- Job: shut the rear of a small air cylinder.
- Datum: inner face of the retaining ring, z into the cylinder.
- Seat: bore 42 mm, ending at z 4.2 in a shoulder that narrows to 41 mm.
- Retaining ring: DIN 472 42 × 1.75. Its groove is 44.5 mm across, and the cap's seal must pass it going in; a 0.3 mm chamfer on the groove's inner edge leads the seal into the seat.
- Seal: O-ring 39 × 1.5 mm, nitrile.
- The piston comes no nearer than z 5.88.
- Pressure 0.7 MPa from inside, switched 60 times a minute; unoiled air.
- Quantity: 4,000 a year.

Pressure pushes the cap onto its ring, so it needs no fastening of its own. It is a plain disc, turned from 6061-T6 bar in two chuckings and anodised.

At 41.9 mm across it slides into the seat by hand. It is 4 mm thick, which leaves 0.2 mm of float before the shoulder, so the ring always snaps in.

A shallow dish, 32 mm wide and 1 mm deep, lightens the middle to 3 mm. Taken as a plate resting on its rim, that sees about 1.24 × 0.7 × 21² / 3² = 43 MPa, far below what the alloy carries.

The O-ring groove is 2 mm wide, in the middle of the edge, with 1 mm of metal on each side. Its floor is 39.6 mm across, so the 1.5 mm cord is pressed to 1.2 mm, a squeeze of 20 per cent. That also suits a cap that shifts slightly with each pressure change.

The model, in FreeCAD:

```python
"""Rear cap. Shuts the cylinder; the piston stays clear of it. Origin: the face that bears on the circlip."""

import FreeCAD as App
import Part
from FreeCAD import Vector

EDGE = 0.2  # break on the edge that enters the seat first
PLAY = 0.05  # on each side, between cap and seat; it comes off the cap
CAP_SEAT_D = 42  # H8
CAP_D = CAP_SEAT_D - 2 * PLAY
CAP_T = 4
CAP_DISH_D, CAP_DISH_DEPTH = 32, 1  # lightens the cap
CAP_GROOVE_D, CAP_GROOVE_W = 39.6, 2
TURNED_CORNER = 0.4


def circles(part, d, z):
    """The round edges of diameter d about the part's axis at height z."""
    return [e for e in part.Edges if isinstance(e.Curve, Part.Circle) and abs(2 * e.Curve.Radius - d) < 1e-3 and (e.Curve.Center - Vector(0, 0, z)).Length < 1e-3]


def ring_groove(outer, inner, z, width):
    """An outside groove from z up, as a solid."""
    base = Vector(0, 0, z)
    return Part.makeCylinder(outer / 2, width, base).cut(Part.makeCylinder(inner / 2, width, base))


cap = Part.makeCylinder(CAP_D / 2, CAP_T)
cap = cap.cut(Part.makeCylinder(CAP_DISH_D / 2, CAP_DISH_DEPTH, Vector(0, 0, CAP_T - CAP_DISH_DEPTH)))
cap = cap.makeFillet(TURNED_CORNER, circles(cap, CAP_DISH_D, CAP_T - CAP_DISH_DEPTH))
cap = cap.makeChamfer(EDGE, circles(cap, CAP_D, CAP_T))
cap = cap.cut(ring_groove(CAP_SEAT_D, CAP_GROOVE_D, (CAP_T - CAP_GROOVE_W) / 2, CAP_GROOVE_W))

result = cap
Part.show(result)
```
